This upper shell of a toy's remote holds the controls over a key mat, which pushes them up with a few newtons. It closes on a lower shell with corners (0, −96), (±64, −40), (±78, 14), (±58, 37), rounded 16, 30, 22 and 26, whose lip stands 2 high, 1.3 inside the edge, with bosses at (0, −77), (±56, −28) and (±30, 24). Heights count from the seam: 5 mm sticks at x = ±43.5 rock 10 degrees along y on 4 mm pins 7.6 up; long keys, with corners (±4, −2), (±4, −42), (±11, −42), (±22, −21), (±11, −2), rock on 2.6 mm pins 16.3 up at y = −21.5; and a fire key fills (0, 6), (±12, 21). All keys have 2 mm corners and top out at 23; a 9.7 mm microphone at (0, −64) reaches 10.1, and a 1.2 mm aerial leaves at (−13, 25). 200,000 a year.

The mat presses the controls upward, so their bearings can be ribs that hang from the roof with notches open below. Sticks and keys are laid into the upturned shell, and no bearing needs a cap. It also lets a plain two-part mould form everything, in ABS with 2.2 mm walls.

The roof is 20 high, which leaves the keys 3 proud. Round each stick a mound rises to 25, with a slot 6 by 12. At that height a stick moves 17.4 × tan 10° = 3.1 and is 2.5 in radius, so it needs 5.6 of the slot's 6 to each side.

Key openings are 0.25 larger all round for the fire key and 0.5 for the rocking ones. A tube round the microphone leads sound from a small three-cornered hole. Five posts take screws from below, and a step 2.2 deep inside the rim receives the lip.

The part in CadQuery (millimetres):

```python
"""Remote top."""

import math
import cadquery as cq


def tan(degrees):
    return math.tan(math.radians(degrees))


def polar(radius, degrees, centre=(0, 0)):
    return centre[0] + radius * math.cos(math.radians(degrees)), centre[1] + radius * math.sin(math.radians(degrees))


def rect(x0, x1, y0, y1, r=0):
    return [(x0, y0, r), (x1, y0, r), (x1, y1, r), (x0, y1, r)]


def both_sides(half):
    """Corners of the +x half, followed by their mirror images."""
    return [*half, *((-x, y, r) for x, y, r in reversed(half) if x)]


WALL = 2.2  # all shells
DRAFT = 1
RIB = 1.6  # at its free edge
RIB_DRAFT = 0.6
LIP = 1.1
LIP_H = 2
PILOT = 2.3
POST_D = 6
REMOTE_HIGH = 20
REMOTE = both_sides([(0, -96, 16), (64, -40, 30), (78, 14, 22), (58, 37, 26)])
STICK_X = 43.5
KITE = [(4, -2, 2), (4, -42, 2), (11, -42, 2), (22, -21, 2), (11, -2, 2)]
FIRE_KEY = both_sides([(0, 6, 2), (12, 21, 2)])
BOARD_T = 1.6
REMOTE_SCREWS = [(0, -77), *((side * x, y) for side in (1, -1) for x, y in ((56, -28), (30, 24)))]
KEY_BOARD_Z = 3
MAT_T = 0.8
MAT_Z = KEY_BOARD_Z + BOARD_T
STICK_Z = MAT_Z + MAT_T + 2.2
ROCKER_Y = -21.5
ROCKER_Z = 16.3
ROCKER_PIN, ROCKER_BEARINGS = 2.6, (2.3, 24)
MIC_D = 9.7
MIC_Z = MAT_Z + 1
MIC_AT = (0, -64)
AERIAL_AT = (-13, 25)
AERIAL_D = 1.2


def outline(corners, inset=0, z=0):
    """A closed wire through corners (x, y, radius), moved inward by inset."""
    points = [cq.Vector(x, y, z) for x, y, _ in corners]
    hand = math.copysign(1, sum(a.cross(b).z for a, b in zip(points, points[1:] + points[:1])))
    bends = []
    for k, point in enumerate(points):
        come, go = (point - points[k - 1]).normalized(), (points[(k + 1) % len(points)] - point).normalized()
        turn = math.atan2(come.cross(go).z, come.dot(go))
        left = cq.Vector(0, 0, 1).cross(come + go).normalized()
        point = point + left * (hand * inset / math.cos(turn / 2))
        r = corners[k][2] and max(corners[k][2] - inset * hand * math.copysign(1, turn), 0.3)
        reach = r * abs(math.tan(turn / 2))
        bends.append((point - come * reach, point + left * math.copysign(r / math.cos(turn / 2) - r, turn), point + go * reach))
    edges = []
    for bend, after in zip(bends, bends[1:] + bends[:1]):
        if (bend[0] - bend[2]).Length > 1e-6:
            edges.append(cq.Edge.makeThreePointArc(*bend))
        edges.append(cq.Edge.makeLine(bend[2], after[0]))
    return cq.Wire.assembleEdges(edges)


def block(corners, z0, z1, inset=0, draft=DRAFT):
    """The outline at z0, drawn to z1 and narrowing by the draft."""
    ends = [outline(corners, inset, z0), outline(corners, inset + abs(z1 - z0) * tan(draft), z1)]
    return cq.Workplane(obj=cq.Solid.makeLoft(ends, True))


def prism(corners, plane, a, b, inset=0):
    """The outline on a plane, drawn from a to b along its normal."""
    solid = cq.Solid.extrudeLinear(outline(corners, inset, a), [], cq.Vector(0, 0, b - a))
    return cq.Workplane(obj=solid.moved(cq.Plane.named(plane).location))


def peg(d, z0, z1, at=(0, 0), draft=0):
    """Round, d across at z0, narrowing toward z1 by the draft (widening if that is negative)."""
    base, axis, h = cq.Vector(*at, z0), cq.Vector(0, 0, z1 - z0), abs(z1 - z0)
    if draft:
        return cq.Workplane(obj=cq.Solid.makeCone(d / 2, d / 2 - h * tan(draft), h, base, axis))
    return cq.Workplane(obj=cq.Solid.makeCylinder(d / 2, h, base, axis))


def rib(x0, x1, y0, y1, tip, root):
    """A wall of these sizes at its free edge, thickening toward its root."""
    return block(rect(x0, x1, y0, y1), tip, root, draft=-RIB_DRAFT)


def posts(spots, tip, root, d=POST_D):
    return [peg(d, tip, root, at, -RIB_DRAFT) for at in spots]


def pilots(spots, mouth, floor, d=PILOT):
    return [peg(d, mouth, floor, at, RIB_DRAFT) for at in spots]


sticks = [side * STICK_X for side in (1, -1)]


def remote_form(inset=0):
    form = block(REMOTE, 0, REMOTE_HIGH - inset, inset, draft=8).faces(">Z").edges().fillet(9 - inset)
    for x in sticks:
        form = form.union(peg(32 - 2.6 * inset, 16, 25 - inset, (x, 0), 35))
    return form


KITES = {side: [(side * x, y, r) for x, y, r in KITE] for side in (1, -1)}

top = remote_form().cut(remote_form(WALL)).cut(prism(REMOTE, "XY", 0, LIP_H + 0.2, LIP))

bearings = [
    rib(x + side * 5.2 - 1, x + side * 5.2 + 1, -4.5, 4.5, STICK_Z - 2.1, 30)
    .cut(prism(rect(-2.12, 2.12, -5, STICK_Z + 2.12, 2.1), "YZ", x - 9, x + 9))
    for x in sticks for side in (1, -1)
]
r = ROCKER_PIN / 2 + 0.08
notch = prism(rect(ROCKER_Y - r, ROCKER_Y + r, 0, ROCKER_Z + r, r - 0.02), "YZ", -30, 30)
bearings += [
    rib(side * x - RIB / 2, side * x + RIB / 2, ROCKER_Y - 3.5, ROCKER_Y + 3.5, ROCKER_Z - 2, 30).cut(notch)
    for x in ROCKER_BEARINGS for side in (1, -1)
]

mid_wall = remote_form(WALL / 2)
for feature in [*posts(REMOTE_SCREWS, 0, 30), *bearings, peg(13, MIC_Z + 2, 30, MIC_AT, -RIB_DRAFT)]:
    top = top.union(feature.intersect(mid_wall))

openings = [
    *pilots(REMOTE_SCREWS, 0, 14),
    prism(FIRE_KEY, "XY", 15, 22, -0.25),
    *(prism(plan, "XY", 15, 22, -0.5) for plan in KITES.values()),
    *(prism(rect(x - 3, x + 3, -6, 6, 2.9), "XY", 20, 30) for x in sticks),
    peg(MIC_D + 0.6, MIC_Z + 2, REMOTE_HIGH - WALL, MIC_AT, DRAFT),
    prism([(*polar(3, 90 + 120 * k, MIC_AT), 0.6) for k in range(3)], "XY", 12, 22),
    peg(AERIAL_D + 0.8, 12, 22, AERIAL_AT),
]
for opening in openings:
    top = top.cut(opening)

result = top
```
